- Drives a welding boom lengthwise while the arc burns, so any step or jerk shows in the seam.
- Pinion: module 3, 20 teeth, 20 degrees, 32 mm face, below the rack. It covers 28.8 mm of the tooth width.
- Travel: 5,150 mm end to end.
- Force: 5 kN rated, 7.5 kN at the drive's limit, either way.
- The rack sits on a ground strip along the boom's side. From the pitch line, the strip reaches 7 mm down and 44 mm up; it is 9 mm thick and can be tapped.
- The carriage plate passes 41 mm from the strip's face.
- Open to flux dust, lightly greased. 60 a year.

A joint between two racks would pass under the pinion as a small step, so one length must cover the whole travel. I take 602 teeth, 5,674 mm, which leaves over 100 mm spare at either end of the 5,150 mm.

The stock is 31.75 mm square C45. It leaves 9 mm to the passing plate. At the drive's limit the teeth bend with 7,500 / (28.8 x 3 x 0.48) = 180 MPa, which C45 carries without hardening.

Twenty-eight countersunk M8 screws hold it, one every 21.5 teeth, or 203 mm. They sit 16.75 mm above the pitch line, where the heads clear the tooth roots by 4 mm and lie flush on the side facing the plate. The bar is sawn, drilled and milled. Both ends are cut in the middle of a tooth gap, so another length can follow on. Paint covers all but the teeth, the countersinks and the back, which lies bare on the ground strip, so that no paint creeps under the screws.

CAD program (CadQuery, mm):

```python
"""Long rack. Its pitch line is the x axis and its teeth point to -y; both ends lie in the middle of a gap."""

import math
import cadquery as cq

CLEAR = {4: 4.5, 5: 5.5, 6: 6.6, 8: 9, 10: 11, 12: 13.5, 16: 17.5, 20: 22}
SUNK_HEAD = 2.24  # ISO 10642, times the thread's diameter
BACKLASH = 0.05  # of the module, off each wheel's teeth
BOOM_MODULE = 3
RACK_PITCH = math.pi * BOOM_MODULE
RACK_BAR, RACK_TOP = 31.75, 40
LONG_RACK = 602
TEETH_A_SCREW = 21.5
RACK_V = RACK_TOP - RACK_BAR + BOOM_MODULE  # height of the pitch line above the boom's middle, from which RACK_TOP and RACK_SCREW_V are measured too
RACK_SCREW_V = 28


def rack_holes(teeth):
    return [(k + 0.5) * TEETH_A_SCREW * RACK_PITCH for k in range(round(teeth / TEETH_A_SCREW))]


teeth = LONG_RACK

gap, lean, root = (RACK_PITCH / 2 + BACKLASH * BOOM_MODULE) / 2, math.tan(math.radians(20)), 1.25 * BOOM_MODULE
length, back = teeth * RACK_PITCH, RACK_BAR - BOOM_MODULE

outline = [(0, back), (0, root)]
for k in range(teeth):
    left, right = k * RACK_PITCH, (k + 1) * RACK_PITCH
    outline += [
        (left + gap - root * lean, root),
        (left + gap + BOOM_MODULE * lean, -BOOM_MODULE),
        (right - gap - BOOM_MODULE * lean, -BOOM_MODULE),
        (right - gap + root * lean, root),
    ]
outline += [(length, root), (length, back)]

rack = cq.Workplane("XY").polyline(outline).close().extrude(RACK_BAR)
rack = (
    rack.copyWorkplane(cq.Workplane("XY", origin=(0, 0, RACK_BAR)))
    .pushPoints([(x, RACK_SCREW_V - RACK_V) for x in rack_holes(teeth)])
    .cskHole(CLEAR[8], SUNK_HEAD * 8, 90)
)

result = rack
```
